When a wafer pod is shut, its door lifts a hanging retainer, which meanwhile moves 6.8 mm across the door. Design the piece between the two. It also has to carry static charge from the retainer to the door.

The retainer holds it in four snap clips for a 4 mm axle, with 0.2 mm play. From the middle of the axle, the inner clips occupy 1.3 to 3.3 mm on each side and the outer ones 6.7 to 9.3. The clips' jaws extend 3.25 below the axle's centre. With the pod shut, that centre is 5.0 above the door's flat top.

Wafers can push on the retainer with 13 N. Its links stand at 10 degrees, so 13 x tan 10° = 2.3 N of this reaches the door, besides the retainer's small weight. It works without grease in clean nitrogen, close to wafers, and is dried at 60 °C after washing. Make 8,000 a year.

A fixed foot would scrape 6.8 mm across the door at each closing, beside the wafers. This part rolls instead, by 6.8 / 5 = 1.36 radians, or 78 degrees.

Axle and tyres are one injection moulding in conductive PEEK. It turns dry in the clips, and charge passes through a single piece from clip to door.

Two tyres stand in the two gaps between the clips. They are 2.6 wide at the axle, which leaves 0.4 on each side, and the clips keep them from moving along. Having one on each side of the middle also keeps the axle level on the door. Their diameter of 10 matches the axle's height and holds the jaws 1.75 clear of the door.

The axle is 4 mm thick and 19 long, so it reaches 0.2 beyond the outer clips. The mould parts through its axis, and the tyres' sides slope by 0.2 toward the rim so that they draw. The rims' edges are rounded by 0.6, so no sharp edge runs on the door.

CAD program (build123d, mm):

```python
"""Twin wheel. Two tyres on one axle, along z."""

from build123d import *

ROD_D = 4
WHEEL_D = 10
WHEEL_X = 5
WHEEL_W = 2.8

r, w = ROD_D / 2, WHEEL_W / 2
with BuildPart() as wheel:
    Cylinder(r, 2 * WHEEL_X + 9)
    with BuildSketch(Plane.XZ), GridLocations(0, 2 * WHEEL_X, 1, 2):
        Polygon((0, -w), (WHEEL_D / 2, 0.3 - w), (WHEEL_D / 2, w - 0.3), (0, w), align=None)
    revolve(axis=Axis.Z)
    fillet(wheel.edges().filter_by(GeomType.CIRCLE).group_by(SortBy.RADIUS)[-1], 0.6)

result = wheel.part
```
